- Seals the moving shank of a hand valve against acids, ammonia and peroxide at 7 bar, or 3.5 bar at 120 °C, without grease.
- Heights from the floor of the packing box:
  - a lower ring fills the box's foot; its top is a hollow 45° cone, from 1 mm at the shank to 2.68 mm near the wall;
  - a flat follower, Ø8.6 to Ø12.0 mm, presses from above at 4 mm with about 150 N.
- Shank Ø8.4 mm, turning and sliding 11.5 mm; box Ø12.2 mm.
- It must keep its grip as it wears and creeps, and be pressed in by hand.
- Yearly need: 10,000.

The follower can only push down, but the seal is needed sideways, on the shank. A 45° cone on the underside turns the push inward: as the ring sinks into the hollow below, it closes on the shank and takes up wear.

- **Material:** virgin PTFE, for the chemicals and for low friction without grease. It is turned from rod, since PTFE cannot be injection moulded; cone, outside and bore come from one chucking.
- **Fit:** bore 8.32 mm and outside 12.28 mm, each 0.08 mm tight, so it grips before the follower is tightened.
- **Section:** 2.7 mm tall at the bore, where it seals, and about 1 mm at the outside.
- **Tip:** a flat land 0.3 mm wide beside the shank, because a sharp lip would fold or tear.
- **Top:** flat, to match the follower's face.

The part in build123d (millimetres):

```python
"""Upper packing."""

from build123d import *

BOX_D = 12.2
PACKING_H, PACKING_GRIP = 4, 0.08  # two rings, tight on shank and box before the gland nut squeezes them
SHANK_D = 8.4
PACKING_BORE, PACKING_D = SHANK_D - PACKING_GRIP, BOX_D + PACKING_GRIP
WEDGE_FROM, LIP = 1, 0.3  # the cone's height at the bore, and the land at each ring's tip
WEDGE_TO = WEDGE_FROM + (PACKING_D - PACKING_BORE) / 2


def revolved(*points):
    """A solid of revolution about Z through (radius, z) points."""
    with BuildPart() as solid:
        with BuildSketch(Plane.XZ):
            Polygon(*points, align=None)
        revolve(axis=Axis.Z)
    return solid.part


bore, r, tip = PACKING_BORE / 2, PACKING_D / 2, WEDGE_FROM + LIP

result = revolved((bore, tip), (bore + LIP, tip), (r, WEDGE_TO), (r, PACKING_H), (bore, PACKING_H))
```
